- Holds the outer ring of a motor's rear bearing in its seat against 84 N, which pushes rearward out of the housing.
- Datum: the housing's rear face and the shaft's axis.
- Ring: 22 mm outside, 17.5 mm inside, standing 0.2 mm proud of the datum. Seals and inner ring inside it must stay free.
- Housing: M2 threads on a 27.6 mm circle at 0°, 120° and 240°. A raised wall of 24.2 mm bore surrounds the place, with gaps 6.4 mm wide at the threads.
- An encoder hub, 14 mm across, turns on the axis from 0.7 mm up.
- An earth nut, 5 mm across flats, sits at 14.1 mm radius and 90°.
- Another part covers everything at 3.3 mm, screw heads included (1.6 mm high).
- Dry inside the motor's cover. 100,000 a year.

This is a flat job with holes, so it is stamped from DC01 and zinc plated.

The height sets the thickness. From the ring at 0.2 mm to the cover at 3.3 mm there is 3.1 mm, and the screw heads take 1.6 mm. A 1.2 mm plate leaves 0.3 mm over them.

The bore is 19 mm: it covers the outer ring from there outward, clears the seals, and lets the hub turn inside. The outside is 23.6 mm, with three ears 5.6 mm wide that pass through the gaps in the wall. Small radii ease the ears' roots.

Each ear takes 28 N about 3 mm from the ring's edge. The weakest section is beside the screw hole, where 3.4 mm of width is left: 28 x 3 / 0.82 mm³ is about 100 MPa from the service load, which mild steel carries.

Tightening loads the ears far more. They hang 0.2 mm clear of the housing, and an M2 screw at 0.2 N·m pulls about 500 N, while an ear starts to yield at about 55 N (200 MPa x 0.82 mm³ / 3 mm). So the screws bend the ears down onto the housing, by about 4°, which DC01 takes without cracking. Bent so, each ear still presses on the ring with more than its 28 N.

At 90° the ring is cut open, 7.6 mm wide, so the earth nut fits with about 0.9 mm beside its corners. The gap trims the root of the ear at 120° slightly.

The part in OpenSCAD (millimetres):

```openscad
// Bearing retainer. z = 0 is its underside, which lies on the bearing's ring, 0.2 mm above the housing's rear face.

$fn = 96;

M2_CLEAR = 2.2;
EARTH_ANGLE = 90;
BRACKET_HOLE = 19;
NUT_ROOM = 8.4;
RETAINER_D = 23.6;
RETAINER_T = 1.2;
RETAINER_PCD = 27.6;
RETAINER_EAR_W = 5.6;
RETAINER_GAP = 7.6;

RETAINER_HOLES = [0, 120, 240];

eps = 0.01;

module outline() {
    circle(d = RETAINER_D);
    for (angle = RETAINER_HOLES)
        rotate(angle)
            hull() {
                circle(d = RETAINER_EAR_W);
                translate([RETAINER_PCD / 2, 0])
                    circle(d = RETAINER_EAR_W);
            }
}

module plate() {
    difference() {
        // fillets where the ears meet the ring
        offset(r = -RETAINER_T / 2)
            offset(delta = RETAINER_T / 2)
                outline();
        circle(d = BRACKET_HOLE);
        rotate(EARTH_ANGLE)
            translate([RETAINER_D / 2, 0])
                square([NUT_ROOM, RETAINER_GAP], center = true);  // open beside the earth nut
    }
}

module retainer() {
    difference() {
        linear_extrude(RETAINER_T)
            plate();
        for (angle = RETAINER_HOLES)
            rotate(angle)
                translate([RETAINER_PCD / 2, 0, -eps])
                    cylinder(d = M2_CLEAR, h = RETAINER_T + 2 * eps);
    }
}

retainer();
```
